A sliding oven rack is pulled by a link, and this part takes the pull. It also props the rack's thin wires at mid-depth.

Datum: the rack's centre, x to the right, y to the rear. The rack's frame is 6 mm wire; the inner faces of its side wires are at x ±281. Nine 3 mm wires run from front to rear on top, at a pitch of 57.5 mm from x = 0, their undersides level with the frame's top. The link is 5 mm wire. It drops vertically through this part at x 87, y -46, swings there by about 14 degrees, and must not slip out sideways. It pulls forward and to the right with up to about 100 N, at as much as 55 degrees to the rack's path. The rack carries 10 kg at up to 300 °C and gets washed. 60,000 a year.

One bent wire does both jobs. It is 6 mm hard-drawn low-carbon steel, the frame's own diameter, so its top is level with the frame's and all nine thin wires touch it for resistance welding. It is 562 mm long from end to end, and butts against the frame's side wires. Chrome plating follows the welding.

At x 87, about midway between two thin wires, it turns forward into a narrow neck and closes round a loop. The loop is 7 mm inside, which leaves the 5 mm link 1 mm all round to swing. The neck's legs are only 4 mm apart, so the link cannot slip back out between them.

The sideways share of the pull, 82 N, bends the two legs: 41 N × 46 mm / 21.2 mm³ = 89 MPa each, far below the wire's yield, which is over 355. The corners into the neck have a 10 mm radius on the centreline, clear of the welds at the thin wires.

CAD program (OpenSCAD, mm):

```openscad
// Loop wire.

$fn = 96;

WIRE_D = 6;
LOWER_HALF = 284;
LOOP_X = 87;
LOOP_Y = -46;
LOOP_R = 6.5;
LOOP_NECK = 28;
BEND_R = 10;

end = LOWER_HALF - WIRE_D / 2;
a = LOOP_NECK;
neck = LOOP_R * (2 * cos(a) - 1);
waist = LOOP_Y + 2 * LOOP_R * sin(a);
left = LOOP_X - neck;
right = LOOP_X + neck;

eps = 0.01;  // overlap of straight lengths with bends, mm
lap = 0.1;   // overlap of the loop with its neck, degrees

// Wire along +x from x0 to x1
module wire_x(x0, x1) {
    translate([x0, 0, 0])
        rotate([0, 90, 0])
            cylinder(d = WIRE_D, h = x1 - x0);
}

// Wire along +y at x, between the neck and the upper bend
module wire_y(x) {
    translate([x, waist - eps, 0])
        rotate([-90, 0, 0])
            cylinder(d = WIRE_D, h = -BEND_R - waist + 2 * eps);
}

// Wire bent about a centre, from angle a0 to a1
module bend(centre, r, a0, a1) {
    translate(centre)
        rotate(a0)
            rotate_extrude(angle = a1 - a0)
                translate([r, 0])
                    circle(d = WIRE_D);
}

module loop_wire() {
    union() {
        wire_x(-end, left - BEND_R + eps);
        bend([left - BEND_R, -BEND_R, 0], BEND_R, 0, 90);
        wire_y(left);
        bend([left - LOOP_R, waist, 0], LOOP_R, -a, 0);
        bend([LOOP_X, LOOP_Y, 0], LOOP_R, 180 - a - lap, 360 + a + lap);
        bend([right + LOOP_R, waist, 0], LOOP_R, 180, 180 + a);
        wire_y(right);
        bend([right + BEND_R, -BEND_R, 0], BEND_R, 90, 180);
        wire_x(right + BEND_R - eps, end);
    }
}

loop_wire();
```
